Each wheel of a pool cleaner turns at 24 rpm on a fixed stainless pin 11.8 mm in diameter, under water and without grease, and needs a bearing at either end of its hub: 160,000 pieces a year. The hub's bore is 16 mm across and 9 mm deep from each end face, and 2.0 mm beyond that face stands a fixed shoulder that the wheel may run against. One bearing carries up to 300 N at peak torque, mostly from belt pull.

Acetal runs on stainless steel with only water between them and hardly swells, so a plain moulded bush will do.

The barrel is 8 long and 16.08 across, a press fit in the 16 mm bore with a chamfer to lead it in. Its own bore is 12, which leaves up to 0.2 mm of play on the pin; the press fit takes a little of that. At 300 N the pressure is 300/(12 × 8) = 3.1 MPa, at only 15 mm/s.

A flange 1.7 thick and 20 across takes the side thrust against the shoulder. It leaves 0.3 mm of the 2.0 mm gap free, and the shoulder keeps the bush from working out.

Both ends of the hub take the same piece, so one mould serves all eight places.

The model, in CadQuery:

```python
"""Wheel bush."""

import cadquery as cq

AXLE_D = 12
BUSH_D = 16
BUSH_FLANGE = 1.7

bore = AXLE_D
outside = BUSH_D
length = 8

r, big = bore / 2, outside / 2 + 0.04

# A profile of (radius, z), revolved about z.
result = (
    cq.Workplane("XZ")
    .polyline([
        (r, BUSH_FLANGE - 0.4),
        (r + 0.4, BUSH_FLANGE),
        (big + 2, BUSH_FLANGE),
        (big + 2, 0),
        (big, 0),
        (big, 0.5 - length),
        (big - 0.4, -length),
        (r + 0.3, -length),
        (r, 0.3 - length),
    ])
    .close()
    .revolve(360, (0, 0), (0, 1))
)
```
